- Front frame of a controller in a cabinet door. It carries the display board and is what the user sees.
- Datum: centre of the cut-out, on the door's outer face; z outward. Cut-out 138 mm square, sheet 1.5; front 144 square (IEC 61554).
- Board: 128 square, front face at z -3.4, held by M3 at x -58, 0, 58 and y ±48. Clamps behind pull the bezel home through these points.
- Display 40.2 x 12.8, 7 high, at (-25.5, 22), under a window 43 x 19 x 1.
- 3 mm lamps, each with a collar 3.8 across that ends at z 2.6: six from x 11 at 7.8 pitch, on y 29.5 and 13.5; four from x -48 at 14.5 pitch, on y 5. No light may stray.
- Keys, 11.5 across: x 19.5, 35.5, 51.5, y -32.5.
- A film, 135 square, covers the face at z 6.
- Rear case: a lip 134 square enters from z -16.
- Mains inside: flame-retardant. 1,000 a year.

Frame, light walls and board bosses all belong to one face, so I mould them as one piece in flame-retardant PC-ABS.

A spigot, 137 square at its root, passes the 138 cut-out and reaches 16 mm behind the door's face, where it takes the case's lip. Around it a separate skirt, 1.4 thick, forms the 144 rim on the door. The hollow between them avoids a thick border.

The face is 2 mm thick and lies 1.5 below the rim, which protects the film's edge. Its recess is 135.4 wide at the floor.

Six bosses, 8 across and 7.4 long, set the board's distance and take threaded inserts, because the clamps pull there.

Walls 3 high surround display and lamps and keep each light to its own opening. The lamps' wells are 4.3 wide from z 1 to 2.8, which clears the 3.8 collars; from there to z 4, funnels narrow to 3.3 mm and lead all sixteen lamps in together. Funnels over the full height of the walls would be only 3.77 wide at z 2.6, where the collars end, and would stop the board 0.1 short of its bosses. The key holes are 11.9, for 0.2 clearance all round.

CAD program (CadQuery, mm):

```python
"""Controller bezel."""

import cadquery as cq

BEZEL = 144
BEZEL_H = 7.5
FACE = 135
FACE_Z = 6
SHELL = 2
DISPLAY_AT, DISPLAY_CUT, WINDOW, WINDOW_T = (-25.5, 22), (40, 16), (43, 19), 1
DISPLAY = (40.2, 12.8, 7)
STEP_LAMP_X, STEP_LAMP_ROWS, STEP_LAMP_PITCH = 11, (29.5, 13.5), 7.8
MODE_LAMP_X, MODE_LAMP_Y, MODE_LAMP_PITCH = -48, 5, 14.5
KEY_X, KEY_Y, KEY_PITCH = 19.5, -32.5, 16
STEP_LAMPS = [(STEP_LAMP_X + STEP_LAMP_PITCH * i, y) for y in STEP_LAMP_ROWS for i in range(6)]
MODE_LAMPS = [(MODE_LAMP_X + MODE_LAMP_PITCH * i, MODE_LAMP_Y) for i in range(4)]
LAMPS = STEP_LAMPS + MODE_LAMPS
LAMP_HOLE = 3.3
KEYS = [(KEY_X + KEY_PITCH * i, KEY_Y) for i in range(3)]
KEY_D = 11.5
KEY_PLAY = 0.4
FACE_PLAY = 0.4  # behind the face, for the tolerances of switches and display
CASE = 137
SPIGOT_DEEP, SPIGOT_WALL, SKIRT_WALL = 16, 1.6, 1.4  # the bezel's spigot passes the cut-out
BOARD_T = 1.6
BOARD_HOLE_PITCH = (58, 96)
BEZEL_RIB = 1.1
BEZEL_RIB_H = 3
LAMP_WELL = 4.3
LAMP_FUNNEL_H = 1.2  # the funnels start above the lamps' collars
BOARD_HOLES = [(i * BOARD_HOLE_PITCH[0], j * BOARD_HOLE_PITCH[1] / 2) for j in (-1, 1) for i in (-1, 0, 1)]
DISPLAY_BOARD_Z = FACE_Z - SHELL - FACE_PLAY - DISPLAY[2] - BOARD_T
DRAFT, ROOT_R = 0.6, 0.5
INSERT_HOLES = {3: 4, 4: 5}


def pads(z, wide, long, centre=(0, 0), r=0):
    """Rectangle on the level z."""
    level = cq.Workplane("XY", origin=(*centre, z))
    if r:
        return level.placeSketch(cq.Sketch().rect(wide, long).vertices().fillet(r))
    return level.rect(wide, long)


def discs(z, d, centres):
    """Circles on the level z."""
    return cq.Workplane("XY", origin=(0, 0, z)).pushPoints(centres).circle(d / 2)


def drafted(sketch, amount, taper=DRAFT):
    """Extrudes a sketch up or down, narrowing by the mould's draft."""
    solid = sketch.extrude(abs(amount), taper=taper)
    return solid if amount > 0 else solid.mirror("XY", (0, 0, sketch.plane.origin.z))


inside, board, well = FACE_Z - SHELL, DISPLAY_BOARD_Z + BOARD_T, (DISPLAY[0] + 1, DISPLAY_CUT[1] + 1)
skirt, groove, room = BEZEL - 2 * SKIRT_WALL, FACE_Z - SKIRT_WALL, CASE - 2 * SPIGOT_WALL

bezel = drafted(pads(0, BEZEL, BEZEL, r=1.5), BEZEL_H, taper=1).faces(">Z").edges().chamfer(0.8)
bezel = (
    bezel.cut(drafted(pads(0, skirt, skirt, r=1), groove, taper=1))
    .union(drafted(pads(groove, CASE, CASE, r=3), -SPIGOT_DEEP - groove))
    .cut(drafted(pads(inside, room, room, r=1.5), -SPIGOT_DEEP - inside, taper=-DRAFT))
)

# walls keep each light to its own window
display_wall = [side + 2 * BEZEL_RIB for side in well]
bezel = (
    bezel.union(drafted(pads(inside, *display_wall, DISPLAY_AT, r=1.8), -BEZEL_RIB_H, taper=1))
    .cut(drafted(pads(inside - BEZEL_RIB_H, *well, DISPLAY_AT, r=0.7), BEZEL_RIB_H, taper=1))
    .union(drafted(discs(inside, LAMP_WELL + 2 * BEZEL_RIB, LAMPS), -BEZEL_RIB_H, taper=1))
    .union(drafted(discs(inside, 2 * INSERT_HOLES[3], BOARD_HOLES), board - inside, taper=1))
)

# every sharp hollow edge lies behind the face or at the bottom of the groove
bezel = bezel.edges(
    cq.selectors.BoxSelector((-BEZEL, -BEZEL, inside - 0.1), (BEZEL, BEZEL, groove + 0.1))
).fillet(ROOT_R)

bezel = bezel.cut(drafted(pads(BEZEL_H, FACE + 1.5, FACE + 1.5, r=1.5), FACE_Z - BEZEL_H, taper=20))

# funnels lead the lamps into their holes
funnel = cq.Solid.makeCone(LAMP_WELL / 2, LAMP_HOLE / 2, LAMP_FUNNEL_H)
funnels = (
    cq.Workplane("XY", origin=(0, 0, inside - LAMP_FUNNEL_H))
    .pushPoints(LAMPS)
    .eachpoint(funnel, useLocalCoordinates=True)
)

bezel = (
    bezel.cut(discs(inside - BEZEL_RIB_H, LAMP_WELL, LAMPS).extrude(BEZEL_RIB_H - LAMP_FUNNEL_H))
    .cut(funnels)
    .cut(discs(board, INSERT_HOLES[3], BOARD_HOLES).extrude(inside - board))
    # the overlay laps the window's edge
    .cut(pads(FACE_Z, WINDOW[0] + 0.2, WINDOW[1] + 0.2, DISPLAY_AT).extrude(-WINDOW_T))
    .cut(pads(FACE_Z, *DISPLAY_CUT, DISPLAY_AT, r=1).extrude(-SHELL))
    .cut(discs(FACE_Z, LAMP_HOLE, LAMPS).extrude(-SHELL))
    .cut(discs(FACE_Z, KEY_D + KEY_PLAY, KEYS).extrude(-SHELL))
)

result = bezel
```
